The cradle is the latched lever of a branch breaker pole; 504,000 a year, 42 per panelboard. Its origin is a 4 mm post, with X toward the trip unit, Y up and Z along the post, in mm.

Room there is Z ±0.85. A spring hooked at (13, 19.5) pulls with 26 N toward (7.2, -5.5). The armature's sill holds the cradle at Y 5.4, from X 32.5, in a window 4.5 wide; engage it by 0.7. Release must take little force and stay steady.

Once free, it falls 20° clockwise. It must then push the contact blade open, by a shoulder sloping from (6.6, 5.1) to (12.4, 12) at Z -3.1 to -4.6. It also moves a trip cam's tip, radius 2.6, from (29.6, 14) to (31.5, 14.7).

To relatch it, the handle's 4 mm round toe pushes toward -X from (8.6, 11.8), at Z -4.8 to -7.3.

One flat lever can do most of this, so it is stamped from 1.5 mm DC01, which leaves 0.1 mm a side on the post.

The spring's line passes 8.3 mm from the post and the sill is 32.5 mm out, so the nose rests with 26 x 8.3 / 32.5 = 6.6 N. The long arm is what keeps the latch load, and with it the release force, low. Friction at the nose decides how steady that force is. The nose is therefore case hardened to 55 HRC, ground, and left free of the zinc that covers the rest.

The blade and the handle's toe both lie beside the lever. A tab 6.5 mm high is bent out to Z -7.3 and crosses the planes of both. The toe pushes it back to relatch the cradle, and in a trip the same tab kicks the blade open.

A hump on the back edge drives the trip cam.

The model, in CadQuery:

```python
"""Cradle. Origin on its post. The spring hangs from the eye, and the nose rests on the armature's sill with 6.6 N; both are bare there, and greased.

The handle resets it by the tab, which is also the blade's kicker. The hump on its back drives the trip cam."""

from math import asin, atan2, cos, degrees, dist, hypot, radians, sin, tan
import cadquery as cq

SHEET, BEND = 1.5, 1.5  # the cradle's gauge, and the inner radius of its tab's bend
HALF = SHEET / 2
HANDLE_PIVOT = (25, 52)
HANDLE_W = 9.6
THROW = 15
LEG_T, TOE_R, TOE_LEAN, TOE_D = 2.5, 18.5, 2, 4
CRADLE_PIVOT = (11, 22.5)
CRADLE_POST = 4
CRADLE_HOOK = (24, 42)
CRADLE_FALL = 20
KICKER_Y, HOOK_EYE, CRADLE_HUB = (30.5, 37), 1.8, 8
ARMATURE_PIVOT = (43.5, 50.5)
ARMATURE_SWING = 4
ARMATURE_POST = 3.1
CURL_R = ARMATURE_POST / 2 + 0.05
SILL_R = 22.5
LATCH_BITE = 0.7
TRIP_CAM_AXIS = (37.2, 48)
TRIP_CAM_L = 12
TRIP_CAM_TIP = 2.6
TRIP_CAM_LEAN = 16.5


def front(y):
    """Workplane of x and z; it extrudes toward -y."""
    return cq.Workplane("XZ", origin=(0, y, 0))


def turned(point, angle, centre=(0, 0)):
    """A point given from a centre, turned about it."""
    c, s = cos(radians(angle)), sin(radians(angle))
    return centre[0] + c * point[0] - s * point[1], centre[1] + s * point[0] + c * point[1]


def less(point, origin):
    return (point[0] - origin[0], point[1] - origin[1], *point[2:])


def heading(start, end):
    return degrees(atan2(end[1] - start[1], end[0] - start[0]))


def outline(plane, corners):
    """A polygon; a corner's third number is its radius. The first corner is sharp."""
    sketch = plane.moveTo(*corners[0][:2])
    for before, corner, after in zip(corners, corners[1:], corners[2:] + corners[:1]):
        if len(corner) == 2:
            sketch = sketch.lineTo(*corner)
            continue
        point, radius = cq.Vector(*corner[:2]), corner[2]
        back = (cq.Vector(*before[:2]) - point).normalized()
        ahead = (cq.Vector(*after[:2]) - point).normalized()
        half_angle = back.getAngle(ahead) / 2
        start = point + back * (radius / tan(half_angle))
        middle = point + (back + ahead).normalized() * (radius / sin(half_angle) - radius)
        end = point + ahead * (radius / tan(half_angle))
        sketch = sketch.lineTo(start.x, start.y).threePointArc((middle.x, middle.y), (end.x, end.y))
    return sketch.close()


def swing_to(x, point, pivot):
    """The angle by which a point that hangs under its pivot swings to this x."""
    return degrees(asin((x - pivot[0]) / hypot(*point))) - heading((0, 0), point) - 90


TOE_OFF = turned((0, -TOE_R), -THROW - TOE_LEAN, HANDLE_PIVOT)
SILL_X, SILL_Y = turned((CURL_R, -SILL_R), -ARMATURE_SWING, ARMATURE_PIVOT)
TRIP_CAM_NOSE = turned((0, -TRIP_CAM_L), TRIP_CAM_LEAN)
TRIP_CAM_SWING = swing_to(ARMATURE_PIVOT[0] + CURL_R - TRIP_CAM_TIP, TRIP_CAM_NOSE, TRIP_CAM_AXIS)
grinding_stock = 0

nose, sole, eye = SILL_X + LATCH_BITE, SILL_Y - grinding_stock, CRADLE_HOOK[1] - SHEET - 0.1
tab = TOE_OFF[0] - TOE_D / 2 - HALF - CRADLE_PIVOT[0]
root = CRADLE_PIVOT[0] + tab - HALF - BEND - 0.3
cam = turned(TRIP_CAM_NOSE, TRIP_CAM_SWING, TRIP_CAM_AXIS)
hump = [(*turned((dist(CRADLE_PIVOT, cam) - TRIP_CAM_TIP, 0), heading(CRADLE_PIVOT, cam) + CRADLE_FALL + a, CRADLE_PIVOT), 3) for a in (-4.5, 3.5)]
body = [(7, CRADLE_PIVOT[1]), (root, CRADLE_PIVOT[1]), (root, 42, 1.5), (20.5, 42, 2), (23.3, eye, 2), (30, eye, 3), (35.3, sole, 1.5), (nose, sole),
        (nose - 0.3, SILL_Y + 2.3, 0.8), (39.2, 32.2, 2), (36.7, 37.8, 4), *hump, (12, 46.8, 4), (7, 42, 4)]
tab_end = -HANDLE_W / 2 - LEG_T
tab_section = [(0, -HALF), (tab - HALF, -HALF, BEND), (tab - HALF, tab_end),
               (tab + HALF, tab_end), (tab + HALF, HALF, BEND + SHEET), (0, HALF)]

hub = cq.Workplane("XY").circle(CRADLE_HUB / 2).extrude(HALF, both=True)
kicker = outline(front(KICKER_Y[0] - CRADLE_PIVOT[1]), tab_section).extrude(KICKER_Y[0] - KICKER_Y[1])
hook = less(CRADLE_HOOK, CRADLE_PIVOT)

cradle = (
    outline(cq.Workplane("XY"), [less(p, CRADLE_PIVOT) for p in body])
    .extrude(HALF, both=True)
    .union(hub)
    .union(kicker)
    .pushPoints([(0, 0)])
    .circle((CRADLE_POST + 0.2) / 2)
    .cutThruAll()
    .pushPoints([(hook[0], hook[1] + HOOK_EYE / 2)])
    .circle(HOOK_EYE / 2)
    .cutThruAll()
)

result = cradle
```
